- Guides a sliding jaw under the deck of a gripper. Each jaw runs through two guides, at 100 and 185 mm from the gripper's axis.
- Datum: the deck's underside, a steel plate to which the guides are fixed for good.
- Jaw: a bar 19.05 mm wide and 19.8 mm high, which slides 3 mm along the deck, 0.8 mm under it.
- A return spring, 14 mm in diameter, pushes against the inner guide, 42.6 mm below the deck.
- The gripped wooden panel lies 62.6 mm below the deck and must not be touched.
- The jaw presses down on a guide with up to 3 kN when clamped.
- Sawdust is about.
- 900 a year.

Welded to the deck, a simple U of plate makes a closed guide: the deck is its top. The slot is 20.5 mm wide and 20.6 mm deep. That leaves the jaw about 1.4 mm sideways and 0.8 mm in height, so sawdust and weld shrinkage don't jam it.

The plate is structural steel S355, 12.7 mm thick and laser-cut. Two legs of 15.75 mm hang the slot's floor from the deck: 3,000 N on 400 mm² is under 8 MPa. Below the slot the plate goes on down to give the spring a seat, a pocket 15 mm across and 5 mm deep. It ends 6 mm above the panel, with rounded corners.

Only the inner guides need the pocket. All six have it, so there is one part to cut and no wrong one to weld in.

The part in CadQuery (millimetres):

```python
"""Jaw guide. Seen along the jaw: y runs up from the panel's top face, and the deck's underside lies at y = DECK_Z (62.6).
The face with the spring's pocket, z = 0, looks toward the gripper's axis."""

import cadquery as cq

T13 = 12.7
SPIDER_TOP = 188
ARM_H = 100
ARM_TOP = SPIDER_TOP - T13
ARM_BOTTOM = ARM_TOP - ARM_H
DECK_Z = ARM_BOTTOM - T13
JAW_SLIDE = (42, 61.8)
JAW_SPRING_Z = 20
JAW_SPRING_SEAT = 5
JAW_SPRING_D = 14
JAW_SLOT = 20.5

low, side = JAW_SLIDE[0], JAW_SLOT / 2
part = (
    cq.Workplane("XY")
    .polyline([(-26, 6), (26, 6), (26, DECK_Z), (side, DECK_Z), (side, low), (-side, low), (-side, DECK_Z), (-26, DECK_Z)])
    .close()
    .extrude(T13)
    .edges("|Z")
    .edges("<Y")
    .fillet(6)
)
pocket = cq.Workplane("XY").center(0, JAW_SPRING_Z).circle((JAW_SPRING_D + 1) / 2).extrude(JAW_SPRING_SEAT)

result = part.cut(pocket)
```
